To lock a hub on an 18 mm motor shaft against 55 N m, this ring squeezes the hub's slit nose. Measured from the back of the hub's flange, the nose is 28 mm in diameter and tapers 1:10 over 18 mm, greased; four M4 screws on a 36 mm circle, at 45° to the key, reach 10.4 mm past that face and pull with 12.5 kN in all, and for removal two M4 screws on the same circle, in line with the key, push the ring away. A fixed cap stands 26 mm from the flange, the air carries oil mist and dust, and 3,000 rings are made a year.

A slender taper multiplies the pull: 12.5 kN / (0.05 + 0.1 friction) is 83 kN of radial force, or 83 / 2π = 13 kN of hoop force in the ring. That force settles the material.

The ring is 43 mm outside and 11 mm long. Beside a thread, about 3.9 x 11 mm of section is left, so the stress is 13,200 / 43 = 310 MPa. Quenched and tempered 42CrMo4 carries that. It is turned from bar already in that state, with the taper bored to match the nose, and plated with nickel against rust.

The bore is sized so that the ring sits 2.5 mm from the flange. That gap leaves travel for tightening, and the screws still engage 7.9 mm of thread. The four tapped holes go right through. Between them the face stays solid, so the forcing screws have something to push on.

The model, in CadQuery:

```python
"""Clamp ring. Quenched and tempered steel: its 13 kN of hoop force is 310 MPa beside a thread.

Z = 0 is the ring's face away from the hub's flange, 13.5 mm from the flange's back, and Z points to the flange.
Only nose_d counts its z from the back of the flange.
"""

from math import hypot
import cadquery as cq

LEAD_IN = 0.5
RING_D, RING_T, RING_GAP = 43, 11, 2.5
NOSE_D = 28
NOSE_TAPER = 1 / 10
HUB_CIRCLE = 36
HUB_SCREWS = 4


def chamfered(outline):
    """A turned outline with its chamfers cut: (diameter, z) only."""
    points = []
    for k, (d, z, *edge) in enumerate(outline):
        if not edge:
            points.append((d, z))
            continue
        for other in (outline[k - 1], outline[(k + 1) % len(outline)]):
            share = edge[0] / hypot((other[0] - d) / 2, other[1] - z)
            points.append((d + (other[0] - d) * share, z + (other[1] - z) * share))
    return points


def nose_d(z):
    return NOSE_D + NOSE_TAPER * z


CLAMP_RING = [(RING_D, 0, LEAD_IN), (RING_D, RING_T, 0.3), (nose_d(-RING_GAP), RING_T, LEAD_IN), (nose_d(-RING_GAP - RING_T), 0, 0.3)]

ring = (
    cq.Workplane("XZ")
    .polyline([(d / 2, z) for d, z in chamfered(CLAMP_RING)])
    .close()
    .revolve(360, (0, 0, 0), (0, 1, 0))
    .faces(">Z")
    .workplane(origin=(0, 0, 0))
    .polarArray(HUB_CIRCLE / 2, 45, 360, HUB_SCREWS)
    .hole(4)
)

result = ring
```
